- What it is: the link between elbow and wrist of a table-top robot arm that lifts 80 g.
- Datum: elbow axis (along x), midway between horn and idler; -y toward the wrist, z up.
- Elbow servo: horn face at x = -14.5, idler at +14.5, 16 across, four screw pilots each on a circle of 12.
- Wrist servo: axis along x at y -100.5, z 2.7. Case 23 wide and 20 high, its end toward the elbow at y -76. Pilots in both flanks at y -78, z -5.3 and 10.7.
- The elbow servo sits in a cradle 29.4 wide. With the forearm at its full lift of 115°, the cradle's top runs from y -17.5, z 10.4 to y -22.2, z 20.3.
- The hand's plate, swung fully back, comes to y -82.9, z -8.4.
- One lead of three 1.3 mm wires runs along the underside.
- Elbow stall torque: 0.52 N m.
- Needed: 300 a year.

With 0.52 N m from the elbow, stiffness comes easily and clearance is the harder part. The cradle's top reaches about 19 mm along the beam before it rises clear, so the throat between the cheeks goes to 22 mm, and the top falls away toward the fork. At the other end the beam stops at y -82.8, just short of the hand's plate.

I print it in PLA on its flat underside, with the layers along the link. The cheeks are 2.5 thick and 16.4 high: 520 / (2.5 x 16.4² / 6) = 4.6 MPa if the horn's cheek works alone. Their gap of 30 passes the 29.4 cradle. Lands bring it to 29.2 over horn and idler, and a saddle against the horn's rim centres the fork.

The beam narrows from 35 to 29.4 at the wrist, where a pocket of 23.2 takes the servo's end between walls of 3.1, with two sunk screws a side. A trough with tabs in the underside holds the lead.

The part in CadQuery (millimetres):

```python
"""Forearm."""

import math
import cadquery as cq

PLATE = 3  # floors and plates of the prints
FIT = 0.1  # a servo's play in its pocket, each side
LEAD_IN = 0.4
M2_HOLE = 2.4
M2_SINK = 4.4
SINK_FLOOR = 1.2  # what stays under a sunk M2 head
FORK_PLAY = 0.2  # between a fork and its idler; the horn's side is the datum
SADDLE_H = 2
SADDLE_FOOT = 3
SADDLE_R = 6
TROUGH_LEN, TROUGH_W, TROUGH_DEPTH = 32, 5, 3  # holds one lead in a link's back
TROUGH_TAB, TROUGH_TAB_PITCH = (3, 3.5, 1.2), 8
SMALL_LEN = 34
SMALL_H = 23
SMALL_NOSE = 9.5
SMALL_TAIL = SMALL_LEN - SMALL_NOSE
SMALL_HORN_D, SMALL_HORN_T, SMALL_PCD = 16, 3, 12
SMALL_SPAN = SMALL_H / 2 + SMALL_HORN_T
SMALL_ROW, SMALL_AFT = 8, 22.5  # XL330 corner fixings, 16 x 30
CRADLE_W = 29.4
WRIST_AHEAD, WRIST_UP = 100.5, 2.7
CHEEK_R, CHEEK_W, CHEEK_GAP = 8.2, 35, 30
BEAM_TOP, BEAM_END, TAPER_START = 14.7, -82.8, -9
THROAT, THROAT_R, BEAM_CREASE = 22, 3.5, -24
BEAM_POCKET = SMALL_TAIL + FIT - WRIST_AHEAD
BEAM_TROUGH_X, BEAM_TROUGH_Y = 6, -43
BEAM_FLANK = [(CHEEK_W / 2, TAPER_START), (16.2, -44), (CRADLE_W / 2, BEAM_POCKET)]  # x, y
SMALL_SEAT = SMALL_H / 2 + FIT + SINK_FLOOR
BEAM_SEATS = [(SMALL_AFT - WRIST_AHEAD, WRIST_UP + s * SMALL_ROW) for s in (-1, 1)]  # y, z


def fork_seat(horn_d, span, gap, land_r, saddle_r=SADDLE_R):
    """What a fork has between its cheeks, in the servo's frame, with the link toward -x: a land for the horn and one for the idler,
    whose cones lead the fork on, and a saddle in which the horn's rim stops and centres it."""
    saddle = cq.Solid.makeCone(
        saddle_r,
        saddle_r - SADDLE_H,
        SADDLE_H,
        cq.Vector(saddle_r - SADDLE_FOOT - horn_d / 2, 0, gap / 2),
        cq.Vector(0, 0, -1),
    )
    rim = cq.Workplane("XY").circle(horn_d / 2 + FIT).extrude(span, both=True)
    seat = cq.Workplane(obj=saddle).cut(rim)
    for side, height in ((1, gap / 2 - span), (-1, gap / 2 - span - FORK_PLAY)):
        land = cq.Solid.makeCone(
            land_r, land_r - height, height, cq.Vector(0, 0, side * gap / 2), cq.Vector(0, 0, -side)
        )
        seat = seat.union(cq.Workplane(obj=land))
    return seat


def trough():
    """The room for a lead in a link's back, with a tab from each side under which the wires are tucked."""
    tabs = (
        cq.Workplane("XY")
        .pushPoints([(s * TROUGH_TAB_PITCH / 2, s * (TROUGH_W - TROUGH_TAB[1]) / 2) for s in (-1, 1)])
        .box(*TROUGH_TAB, centered=(True, True, False))
    )
    return (
        cq.Workplane("XY")
        .box(TROUGH_LEN, TROUGH_W, TROUGH_DEPTH, centered=(True, True, False))
        .edges("|Z")
        .fillet(1)
        .cut(tabs)
    )


rise = math.atan2(BEAM_TOP, BEAM_CREASE) - math.acos(CHEEK_R / math.hypot(BEAM_TOP, BEAM_CREASE))
tangent = (CHEEK_R * math.cos(rise), CHEEK_R * math.sin(rise))

# from the side: a flat underside, and a top that falls to the fork
side_view = (
    cq.Workplane("YZ")
    .moveTo(*tangent)
    .lineTo(BEAM_CREASE, BEAM_TOP)
    .lineTo(BEAM_END, BEAM_TOP)
    .lineTo(BEAM_END, -CHEEK_R)
    .lineTo(0, -CHEEK_R)
    .threePointArc((CHEEK_R, 0), tangent)
    .close()
    .extrude(CHEEK_W, both=True)
)

# from above: fork, taper and cradle
top_view = (
    cq.Workplane("XY")
    .moveTo(0, 2 * CHEEK_R)
    .lineTo(CHEEK_W / 2, 2 * CHEEK_R)
    .lineTo(*BEAM_FLANK[0])
    .spline(BEAM_FLANK[1:], tangents=[(-0.02, -1), (-0.03, -1)], includeCurrent=True)
    .lineTo(CRADLE_W / 2, BEAM_END - 1)
    .lineTo(0, BEAM_END - 1)
    .mirrorY()
    .extrude(2 * BEAM_TOP, both=True)
)
throat = cq.Workplane("XY").box(CHEEK_GAP, 2 * THROAT, 4 * BEAM_TOP).edges("|Z").fillet(THROAT_R)
# pocket of the wrist servo
pocket = cq.Workplane("XY", origin=(0, BEAM_POCKET - SMALL_LEN / 2, 0)).box(
    SMALL_H + 2 * FIT, SMALL_LEN, 4 * BEAM_TOP
)

beam = side_view.intersect(top_view).cut(throat).cut(pocket)
beam = beam.edges(
    cq.selectors.BoxSelector(
        (-SMALL_H / 2 - 1, BEAM_END - 1, -BEAM_TOP), (SMALL_H / 2 + 1, BEAM_END + 1, BEAM_TOP)
    )
).chamfer(LEAD_IN)

seat = (
    fork_seat(SMALL_HORN_D, SMALL_SPAN, CHEEK_GAP, SMALL_HORN_D / 2)
    .rotate((0, 0, 0), (0, 0, 1), 90)
    .rotate((0, 0, 0), (0, 1, 0), -90)
)
beam = beam.union(seat)

# for the lead along the underside
beam = beam.cut(
    trough().rotate((0, 0, 0), (0, 0, 1), -90).translate((BEAM_TROUGH_X, BEAM_TROUGH_Y, -CHEEK_R))
)

# XL330 horn and idler, four screws on a circle of 12
cheek_holes = (
    cq.Workplane("YZ")
    .polarArray(SMALL_PCD / 2, 0, 360, 4)
    .circle(M2_HOLE / 2)
    .extrude(CHEEK_W, both=True)
)
beam_holes = cq.Workplane("YZ").pushPoints(BEAM_SEATS).circle(M2_HOLE / 2).extrude(CHEEK_W, both=True)
sinks = (
    cq.Workplane("YZ")
    .workplane(offset=SMALL_SEAT)
    .pushPoints(BEAM_SEATS)
    .circle(M2_SINK / 2)
    .extrude(PLATE)
)
beam = beam.cut(cheek_holes).cut(beam_holes).cut(sinks).cut(sinks.mirror("YZ"))

result = beam
```
